Two slides on a gas cutting carriage, one across and one up and down, are moved by hand through a pinion and a round rack. Design one pinion for both: 800 a year.

The racks are 16 mm bars with straight teeth of module 0.8, 20°. Their pitch line is 7.2 mm from the bar's axis, and the pinion's axis is 14 mm from it.

Along the pinion's axis, from the level of the bar's axis:
- a 16 mm bore holds the teeth, with its floor at −7 mm
- a bush with an 8 mm bore runs from 6 to 22 mm
- the hand knob starts at 22.5 mm; its 8 mm bore is 11.5 mm deep, and an M4 set screw points at the axis at 27 mm

A hard twist against an end stop is 1 N m. The gear runs dry or lightly greased, with grit about.

The centre distance settles the gear. It leaves 14 − 7.2 = 6.8 mm for the pitch radius, which is 17 teeth of module 0.8. That is about the fewest that a 20° tooth allows without real undercutting. One turn moves the slide 42.7 mm.

Gear and shaft are one piece of C45, turned and hobbed, so no joint between them has to carry the torque. The teeth are 15.2 mm over their tips and turn freely in the 16 mm bore. They run from −6 to 6 mm, 1 mm clear of the floor.

The rack is round, so only about 7 mm of tooth bears at its pitch line. At 1 N m the tooth force is 147 N, and 147 / (7 × 0.8 × 0.3) gives about 90 MPa in bending, which is modest for C45.

The shaft is 7.96 mm, a running fit in the bush, and ends at 33 mm inside the knob. A 6 mm long flat, centred at 27 mm, takes the set screw. Its shoulders also keep the knob from pulling off.

The model, in build123d:

```python
"""Feed pinion."""

from dataclasses import dataclass
from math import acos, cos, degrees, pi, radians, sin, tan
from build123d import *

Y = Vector(0, 1, 0)
COARSE = {3: 0.5, 4: 0.7, 5: 0.8, 6: 1, 8: 1.25}


@dataclass(frozen=True)
class Drilled:
    """A hole. A pitch taps it, fit reams or bores it, sink is the diameter of its countersink."""

    at: tuple
    along: Vector
    d: float
    depth: float
    through: bool = False
    flat: bool = False
    fit: bool = False
    pitch: float = 0
    beyond: float = 0  # how much deeper the drill goes than the tap or reamer
    sink: float = 0
    cone: float = 90

    @property
    def drill_d(self):
        return self.d - (self.pitch or 0.2 * self.fit)


def tapped(at, along, d, depth, pitch=None, beyond=None, through=False, flat=False):
    pitch = pitch or COARSE[d]
    return Drilled(at, along, d, depth, through, flat, pitch=pitch, beyond=0 if through else beyond or 2 * pitch, sink=d + 0.4)


def steps(z, *lengths):
    """(diameter, z, chamfer) corners of a turned outline from (diameter or cone, end[, first chamfer, last chamfer])."""
    corners = []
    for d, end, *edges in lengths:
        first, last = d if isinstance(d, tuple) else (d, d)
        edges = edges or (0, 0)
        if not corners or corners[-1][0] != first:
            corners.append((first, z, edges[0]))
        corners.append((last, end, edges[1]))
        z = end
    return corners


def polar(radius, angle):
    return radius * cos(radians(angle)), radius * sin(radians(angle))


PLAY = 0.04
BACKLASH = 0.1
SHAFT_FLAT = 3.4  # from the axis of an 8 mm shaft, under a set screw
FEED_MODULE, FEED_TEETH, PINION_HALF = 0.8, 17, 6
PINION_R = FEED_MODULE * FEED_TEETH / 2
KNOB_AT = 22.5
PINION = steps(-PINION_HALF, (2 * (PINION_R + FEED_MODULE), PINION_HALF), (8 - PLAY, 33, 0, 0.5))
KNOB_TAP = [tapped((0, 8, 4.5), -Y, 4, 4.6, through=True)]
PINION_FLAT = (KNOB_AT + KNOB_TAP[0].at[2], 6)  # middle and length


def half_section(corners):
    """The half section of a turned outline, in the XZ plane."""
    with BuildSketch(Plane.XZ) as sketch:
        Polygon((0, corners[0][1]), *[(d / 2, z) for d, z, _ in corners], (0, corners[-1][1]), align=None)
        for d, z, edge in corners:
            if edge:
                chamfer(sketch.vertices().sort_by_distance((d / 2, z, 0))[0], edge)
    return sketch.sketch


def gear_section(module, teeth, helix=0):
    """Involute teeth of 20 degrees, with a tooth on +x."""
    pitch_r = module * teeth / 2 / cos(radians(helix))
    base_r, root_r, tip_r = pitch_r * cos(radians(20)), pitch_r - 1.25 * module, pitch_r + module

    def half_tooth(r):
        roll = acos(min(base_r / r, 1))
        return degrees(pi / 2 / teeth - BACKLASH / 4 / pitch_r + tan(radians(20)) - radians(20) - tan(roll) + roll)

    flank = (base_r, (base_r + tip_r) / 2, tip_r)
    root = half_tooth(base_r)
    with BuildLine() as tooth:
        for side in (-1, 1):
            Line(polar(root_r, side * root), polar(base_r, side * root))
            ThreePointArc(*[polar(r, side * half_tooth(r)) for r in flank])
        ThreePointArc(*[polar(tip_r, side * half_tooth(tip_r)) for side in (-1, 0, 1)])
        Line(polar(root_r, root), polar(root_r, 360 / teeth - root))
    return Face(Wire([edge.rotate(Axis.Z, 360 * n / teeth) for n in range(teeth) for edge in tooth.edges()]))


def cut_flat(y, middle, length):
    """A flat across a shaft along z, on the side of y."""
    with Locations((0, y + (2 if y > 0 else -2), middle)):
        Box(10, 4, length, mode=Mode.SUBTRACT)


with BuildPart() as pinion:
    extrude(gear_section(FEED_MODULE, FEED_TEETH), PINION_HALF, both=True)
    revolve(half_section(PINION[2:]), Axis.Z)
    cut_flat(SHAFT_FLAT, *PINION_FLAT)

result = pinion.part
```
